Half of a box round a valve's actuator is needed, split in the plane of both ports; x runs along the actuator from the side port, y upward from its axis. It screws to the cylinder's flat flank, 17.75 mm from the split, by two M3 at x 30, y ±6.5, and bears on a 35.3 mm barrel (x 39 to 71.8). A forged 30.5 x 29.5 mm neck, which narrows by 3.5° a side away from the split and has 3 mm corners, enters at one end, and a 6 mm flag leaves at x 102.5. A silencer's 5 mm nose ends 16 mm from the split at x 25.2, y 21.55. A receptacle (27 mm flange, 20 mm neck with 18.6 mm flats, 25 mm nut) sits at x 82, y 28, and is tightened with the cover off. The cover takes four 2.9 mm tapping screws at (15, 22), (15, -24), (98, 11) and (98, -16.5). Wires need a tie near (87, 8), clear of the cams that travel with the flag's rod and reach up to y 4.5. 3,000 a year.

At 3,000 a year a mould is justified, and PC-ABS V0 resists flame round the wiring. Walls are 2 mm with 1° draft.

The receptacle decides the shape of the upper side. Its seat is a 2 mm shelf that runs 8 mm past the split as an open fork, so the wired receptacle slides in and its nut is tightened with the cover off. The slot's flats, 18.8 mm apart, stop it turning. This seat needs the mould's only slide.

Two pads meet the cylinder's flank at the M3 screws, and a saddle rib at x 65 rests on the barrel, so the long end doesn't hang on the screws alone. A collar with a 5.5 mm bore leads the exhaust out through the wall.

The cover's screws bite in 2.3 mm pilots, and the bosses are cored from behind to keep them from sinking. A 3 mm post takes the wire tie, and two tongues at the seam line up the cover.

The model, in build123d:

```python
"""Housing."""

import math
from build123d import *

CUBE = 29.5
CUBE_R = 3
CUBE_RIDGE = 30.5
FORGE_DRAFT = 3.5
MOUTH_AT = 24
SQUARE = 35.5
BARREL_D = 35.3
BARREL_AT = 39
END_AT = 71.8
DECK = SQUARE / 2
BLOCK_W = 22
SILENCER_AT = 25.2
SILENCER_H = 3.8
SILENCER_HEAD = 4
BOX_FROM, BOX_TO, BOX_HALF, BOX_TOP, BOX_BOTTOM, ARCH, BOX_ROUND = 11, 102.5, 20, 26, -28, 4.5, 1
WALL, DRAFT, PIN_DRAFT, PLAY = 2, 1, 0.01, 0.2
BOX_FLOOR = BOX_HALF - WALL
SEAM = 0.4
SCREWS = [(15, 22), (15, -24), (98, 11), (98, -16.5)]
BOSS_D, SCREW_HOLE, SCREW_PILOT, SCREW_LEAD, SCREW_DEPTH, CORE_DEPTH = 5.8, 3.1, 2.3, 1, 9, 9.5
RIB, SADDLE_AT, SADDLE_W, PAD_D, PAD_PITCH = 1.1, 65, 20, 8, 13  # where the box bears on the cylinder
WINDOW_D, EXHAUST_D, POST, POST_D = 7, 5.5, (87, 8), 3
TONGUE, TONGUE_H = 0.9, 1.5
TONGUES = [(49, BOX_TOP + ARCH - WALL + TONGUE / 2, 28), (57, BOX_BOTTOM - ARCH + WALL - TONGUE / 2, 76)]
SOCKET_AT = 82
SOCKET_SEAT = 28
SOCKET_FLANGE_D = 27
SOCKET_NECK_D = 20
SOCKET_FLATS = 18.6
FORK_L = 8
TAPS_AT = 30
BOLT_HOLE = 3.4
CUT = Mode.SUBTRACT
UP = (Align.CENTER, Align.CENTER, Align.MIN)


def disc(d, z0, z1, mode=Mode.ADD):
    """A round step or bore from z0 to z1."""
    with Locations((0, 0, (z0 + z1) / 2)):
        Cylinder(d / 2, abs(z1 - z0), mode=mode)


def cored(d, mouth, floor, mode=CUT):
    """A moulded hole that is d across at its floor, with draft toward its mouth."""
    depth = abs(mouth - floor)
    with on_face((0, 0, floor), (0, 0, mouth - floor)):
        Cone(d / 2, d / 2 + depth * PIN_DRAFT, depth, align=UP, mode=mode)


def on_face(origin, normal):
    return Locations(Plane(origin, z_dir=normal))


def box_form(inset=0):
    """One half of the box as a solid: arched above and below, drafted at the ends."""
    top, bottom = BOX_TOP - inset, BOX_BOTTOM + inset
    with BuildPart() as form:
        with BuildSketch(Plane.YZ):
            with BuildLine():
                upper = ThreePointArc((top, -BOX_HALF), (top + ARCH, 0), (top, BOX_HALF))
                lower = ThreePointArc((bottom, -BOX_HALF), (bottom - ARCH, 0), (bottom, BOX_HALF))
                Line(upper @ 0, lower @ 0)
                Line(upper @ 1, lower @ 1)
            make_face()
        extrude(amount=BOX_TO + 1, dir=(1, 0, 0))
        with BuildSketch():
            with Locations(((BOX_FROM + BOX_TO) / 2, 0)):
                Rectangle(BOX_TO - BOX_FROM - 2 * inset, 4 * BOX_TOP)
        extrude(amount=BOX_HALF - inset, taper=DRAFT, mode=Mode.INTERSECT)
        fillet([e for e in form.edges() if e.center().Z > 1], BOX_ROUND)
    return form.part


def outer_pins(d, depth):
    """The holes that lead in from the broad side, one at each screw."""
    with BuildPart() as pins:
        with Locations(*SCREWS):
            cored(d, BOX_HALF, BOX_HALF - depth, Mode.ADD)
    return pins.part


def half_shell():
    """What housing and cover have in common."""
    with BuildPart() as shell:
        add(box_form())
        add(box_form(WALL), mode=CUT)
        with BuildSketch():  # screw bosses, joined to the end walls
            for x, y in SCREWS:
                with Locations((x + math.copysign(WALL, x - BARREL_AT), y)):
                    SlotCenterToCenter(2 * WALL, BOSS_D)
        extrude(amount=BOX_FLOOR, taper=-DRAFT / 2)
        with BuildSketch(Plane.XY.offset(BOX_FLOOR / 2)):  # saddle for the barrel
            with Locations((SADDLE_AT, 0)):
                Rectangle(RIB, SADDLE_W)
        extrude(amount=BOX_FLOOR / 2, taper=-DRAFT / 2)
        add(box_form(), mode=Mode.INTERSECT)
        with Locations(Plane.YZ):
            disc(BARREL_D, BARREL_AT, END_AT, CUT)
            disc(WINDOW_D, BOX_TO - 2 * WALL, BOX_TO, CUT)  # the flag comes out here
        with BuildSketch(Plane.YZ) as opening:  # round the body's neck
            Trapezoid(CUBE_RIDGE + 4 * PLAY, CUBE / 2 + 2 * PLAY, 90 - FORGE_DRAFT, align=(Align.CENTER, Align.MIN))
            fillet(opening.vertices().group_by(Axis.Y)[-1], CUBE_R)
        extrude(amount=MOUTH_AT, mode=CUT)
    return shell.part


def socket_recess(height):
    """The receptacle's level seat and its slot, whose flats keep it from turning. A slide forms them."""
    seat = Plane((SOCKET_AT, SOCKET_SEAT, 0), x_dir=(0, 0, 1), z_dir=(0, 1, 0))
    with BuildPart() as recess:
        with Locations(seat):
            disc(SOCKET_FLANGE_D + 2 * PLAY, 0, height)
        with BuildSketch(seat):
            SlotCenterPoint((FORK_L, 0), (0, 0), SOCKET_NECK_D + PLAY)
            Rectangle(SOCKET_FLANGE_D, SOCKET_FLATS + PLAY, mode=Mode.INTERSECT)
            Circle(SOCKET_FLANGE_D / 2, mode=Mode.INTERSECT)
        extrude(amount=-WALL - PLAY)
    return recess.part


with BuildPart() as housing:
    add(half_shell().mirror(Plane.XY))
    underside = Plane((SOCKET_AT, SOCKET_SEAT - WALL, 0), x_dir=(1, 0, 0), z_dir=(0, 1, -PIN_DRAFT))
    with Locations(underside):  # pad under the receptacle
        Box(SOCKET_FLANGE_D + 2 * WALL, BOX_FLOOR, ARCH, align=(Align.CENTER, Align.MIN, Align.MIN))
    add(box_form().mirror(Plane.XY), mode=Mode.INTERSECT)
    with BuildSketch():  # the seam's shadow groove
        with Locations(((BOX_FROM + BOX_TO) / 2, (BOX_TOP + BOX_BOTTOM) / 2)):
            length, height = BOX_TO - BOX_FROM, BOX_TOP - BOX_BOTTOM + 2 * ARCH
            Rectangle(length + WALL, height + WALL)
            RectangleRounded(length - 2 * SEAM, height - 2 * SEAM, BOX_ROUND - SEAM, mode=CUT)
    extrude(amount=-SEAM, mode=CUT)
    with BuildSketch(underside):  # the pad goes on past the seam as a fork, so the nut is tightened with the cover off
        Circle(SOCKET_FLANGE_D / 2)
        Rectangle(2 * SOCKET_FLANGE_D, 2 * FORK_L, mode=Mode.INTERSECT)
    extrude(amount=WALL + PLAY)
    add(socket_recess(ARCH), mode=CUT)
    with Locations((TAPS_AT, -PAD_PITCH / 2), (TAPS_AT, PAD_PITCH / 2)):  # screwed to the cylinder here
        disc(PAD_D, -BOX_FLOOR, -DECK)
        cored(BOLT_HOLE, -DECK, -BOX_HALF)
    with Locations((SILENCER_AT, DECK + SILENCER_H)):  # a collar leads the exhaust out of the box
        mouth = -BLOCK_W / 2 - SILENCER_HEAD - PLAY
        cored(EXHAUST_D + 2 * RIB, -BOX_FLOOR, mouth, Mode.ADD)
        cored(EXHAUST_D, mouth, -BOX_HALF)
    with Locations(POST):  # the wires are tied to this post, clear of the cams
        cored(POST_D, -BOX_FLOOR, BOX_FLOOR - 1, Mode.ADD)
    for x, y, length in TONGUES:
        with Locations((x, y)):
            Box(length, TONGUE, TONGUE_H, align=UP)
    with Locations(*SCREWS):
        cored(SCREW_PILOT, 0, -SCREW_DEPTH)
        cored(SCREW_HOLE, 0, -SCREW_LEAD)
    add(outer_pins(SCREW_HOLE, CORE_DEPTH).mirror(Plane.XY), mode=CUT)  # the bosses are cored from behind

result = housing.part
```
